This is the tube of a hydraulic cylinder that closes one jaw of a crane clamp. An 80 mm piston, 60 mm long, travels 370 mm in it on a 40 mm rod, under up to 20 MPa. From the rear end, a base with a 79.9 mm spigot enters 8 mm and is welded on. At the front a gland enters 74 mm, the last 24 mm of it with an M84 × 2 thread; its O-ring slides in over that thread. Two round port bosses, 28 mm in diameter, are welded on in line, 22 and 445 mm from the rear end, with their feet 45.5 mm from the axis. The head's deck lies 78 mm over the axis. The yearly need is 80.

The neighbours add up to a length of 8 + 60 + 370 + 74 = 512 mm. I start from cold-drawn S355 tube, 95.25 mm outside, which welds well and leaves little to cut. The 7.6 mm wall sees 20 × 80 / (2 × 7.6) = 105 MPa. Where a flat is milled for each boss, 5.5 mm is left, and the stress rises to about 145 MPa. Outside the gland's thread the wall is 5.6 mm, and the gland's 75 kN pulls on it with 48 MPa.

A 4 mm taper leads from the thread down to the bore, so that the O-ring isn't cut on its way in. An 8 mm hole opens each port. The piston's seal passes the front hole on its way in, and a sharp edge there would cut it: I round that edge in the bore by 0.5 mm, after honing. The seal never reaches the rear hole. The rear edge has a 5 mm bevel for the base's weld. The bore is honed after the bosses are welded on, because their heat pulls it out of round, and the base goes on last.

The model, in FreeCAD:

```python
"""Barrel. Its axis is z, with the rear end on z = 0; the ports face +x, which is up in the clamp."""

import FreeCAD as App
import Part
from FreeCAD import Vector

JAW_OUT, JAW_IN = 143, 227  # the jaw's travel outward and inward; together they are the piston's stroke
BORE = 80
BARREL_D = 95.25
STROKE = JAW_OUT + JAW_IN
BASE_SPIGOT = 8
WELD_BEVEL = 5
PISTON_L = 60
FINE_PITCH = 2
RELIEF = 5
GLAND_IN = 74
GLAND_THREAD = BORE + 4
GLAND_THREAD_L = 24
LEAD_IN = 4
BARREL_L = BASE_SPIGOT + PISTON_L + STROKE + GLAND_IN
PORT_HOLE = 8
PORT_ROUND = 0.5  # on the front hole's edge in the bore, which the piston's seal passes on its way in
BOSS_H = 15
BOSS_SEAT = 45.5
BOSS_SEAT_L = 32
PORTS_AT = (22, BARREL_L - GLAND_IN + 7)  # along the barrel


def half_section(*points):
    """Half of a turned piece, as (radius, height) points. It lies on -x, so that the bore's seam stays clear of the ports."""
    corners = [Vector(-radius, 0, height) for radius, height in points]
    return Part.Face(Part.makePolygon(corners + corners[:1]))


THREAD_CORE = GLAND_THREAD - 1.08 * FINE_PITCH
THREAD_END = BARREL_L - GLAND_THREAD_L

r = BARREL_D / 2
section = half_section((BORE / 2, 0), (r - WELD_BEVEL, 0), (r, WELD_BEVEL), (r, BARREL_L), (GLAND_THREAD / 2, BARREL_L), (GLAND_THREAD / 2, THREAD_END - RELIEF),
                       (THREAD_CORE / 2, THREAD_END - RELIEF), (BORE / 2, THREAD_END - RELIEF - LEAD_IN))
barrel = section.revolve(Vector(0, 0, 0), Vector(0, 0, 1), 360)
for z in PORTS_AT:
    barrel = barrel.cut(Part.makeBox(BOSS_H, BARREL_D, BOSS_SEAT_L, Vector(BOSS_SEAT, -r, z - BOSS_SEAT_L / 2)))
    barrel = barrel.cut(Part.makeCylinder(PORT_HOLE / 2, BOSS_SEAT, Vector(0, 0, z), Vector(1, 0, 0)))
port_edge = [e for e in barrel.Edges if e.CenterOfMass.distanceToPoint(Vector(BORE / 2, 0, PORTS_AT[1])) < 1]
barrel = barrel.makeFillet(PORT_ROUND, port_edge)

result = barrel
Part.show(result)
```
